We need a cover for the satellite antenna on a robot's hood. The signal must pass through it from all over the sky, so no metal.

It is glued to a round base: a shoulder 180 across carries its rim, and a spigot of 176 stands 6 high inside. The antenna stands on the spigot, 144 across and 47 high. Emergency stop buttons stand 212 to either side of the axis, with 40 mm heads, and a gloved hand needs 80 mm next to them. The cover lives in full sun, rain and hail, and vine shoots brush over it, so nothing should catch. Build quantity is 40 a year.

Sun and radio decide the material: ASA lets the signal through and stands up to ultraviolet light. Forty a year decides the process. The shell is vacuum-formed over a turned plug, which costs little, and trimmed at its rim.

Forming asks for draft and round corners. The skirt narrows by 3 mm in radius over 52 of height, about 3 degrees, and runs through a 24 mm radius into a domed cap. Shoots slide over that shape and water runs off.

At the rim the shell is 182 outside with a 2.5 wall, so 177 inside, which leaves 0.5 round the spigot's foot for glue. It is 92 high. The antenna's top comes to 53 above the rim, under an inside height of 89.5. The nearest stop button's head begins 101 from the dome, so the hand has its room.

CAD program (FreeCAD, mm):

```python
"""Dome."""

import FreeCAD as App
import Part
from FreeCAD import Vector
import math

DOME_D = 182
DOME_H = 92
DOME_SKIRT = 52
DOME_T = 2.5


def dome_line(inset):
    """The dome's half section: a drafted skirt under a spherical cap."""
    r = DOME_D / 2 - inset
    fillet = 24 - inset
    foot = Vector(r, 0, 0)
    edge, top = Vector(r - 3, 0, DOME_SKIRT - inset / 2), Vector(0, 0, DOME_H - inset)

    # the cap is level at the top, so its centre lies on the axis
    rise = top.z - edge.z
    cap_r = (edge.x**2 + rise**2) / (2 * rise)
    cap_centre = Vector(0, 0, top.z - cap_r)

    # fillet centre: one fillet radius inside both the skirt and the cap
    up = (edge - foot).normalize()
    inward = Vector(-up.z, 0, up.x)
    start = foot + inward * fillet - cap_centre
    along = start.dot(up)
    t = -along + math.sqrt(along**2 - start.dot(start) + (cap_r - fillet) ** 2)
    centre = cap_centre + start + up * t

    outward = (centre - cap_centre).normalize()
    skirt_end = foot + up * t
    cap_end = cap_centre + outward * cap_r
    fillet_mid = centre + (outward - inward).normalize() * fillet
    cap_mid = cap_centre + (outward + Vector(0, 0, 1)).normalize() * cap_r

    return Part.Face(Part.Wire([
        Part.LineSegment(top, Vector(0, 0, 0)).toShape(),
        Part.LineSegment(Vector(0, 0, 0), foot).toShape(),
        Part.LineSegment(foot, skirt_end).toShape(),
        Part.Arc(skirt_end, fillet_mid, cap_end).toShape(),
        Part.Arc(cap_end, cap_mid, top).toShape(),
    ]))


dome = dome_line(0).revolve(Vector(0, 0, 0), Vector(0, 0, 1), 360)
dome = dome.cut(dome_line(DOME_T).revolve(Vector(0, 0, 0), Vector(0, 0, 1), 360))

result = dome
Part.show(result)
```
